Robot fingers have to hold a 20 mm broom handle without letting it slip or roll, and this is the soft piece between finger and handle. It sits on a flat metal face, 31 mm wide, which lies 12 mm in front of the finger's joint axis and runs from 14 to 42 mm below it, with two flush screws; the handle lies across the finger, 33.4 mm below the axis. The joint gives 1.5 N m, so it presses with 45 N, in homes where hands get wet and greasy. Twelve a year.

NBR stands up to grease and water, and its profile is the same across the whole finger. So it is cut from 25 mm rubber sheet, whose thickness becomes the pad's width, with no mould for twelve pieces. It is glued on and covers both screws.

The pad is 4.5 mm thick and 23.5 long, with a V-groove centred on the handle. The flanks rise at 25°, so a 20 mm handle touches them 10 x sin 25° = 4.2 mm to each side of the middle. The groove reaches out to 6.4 mm, so the contact stays on the flanks, and two lines hold the handle where a flat pad would give one.

The groove is 2.7 mm deep with a rounded root. The handle's lowest point stays about 2.5 mm clear of the metal.

The model, in FreeCAD:

```python
"""Grip pad. The finger's joint axis is the x axis; the handle lies toward -y, the fingertip toward -z."""

import math
import FreeCAD as App
import Part
from FreeCAD import Vector

FINGER_FACE = 12

# its groove cradles a handle
w = 25
end, start = -40.5, -17
middle = -33.4
t = 4.5
root = 1.5
flank = math.radians(25)
r = 3

half, face = (t - root) / math.tan(flank), -FINGER_FACE - t
x = -w / 2

# The groove's rounded root, tangent to both flanks
root_y = -FINGER_FACE - root
tangent_y = root_y - r * math.tan(flank) * math.sin(flank)
tangent_z = r * math.sin(flank)
lower = Vector(x, tangent_y, middle - tangent_z)
bottom = Vector(x, root_y - r * (1 / math.cos(flank) - 1), middle)
upper = Vector(x, tangent_y, middle + tangent_z)

sides = Part.makePolygon([
    upper,
    Vector(x, face, middle + half),
    Vector(x, face, start),
    Vector(x, -FINGER_FACE, start),
    Vector(x, -FINGER_FACE, end),
    Vector(x, face, end),
    Vector(x, face, middle - half),
    lower,
])
groove = Part.Arc(lower, bottom, upper).toShape()
pad = Part.Face(Part.Wire(sides.Edges + [groove])).extrude(Vector(w, 0, 0))

result = pad
Part.show(result)
```
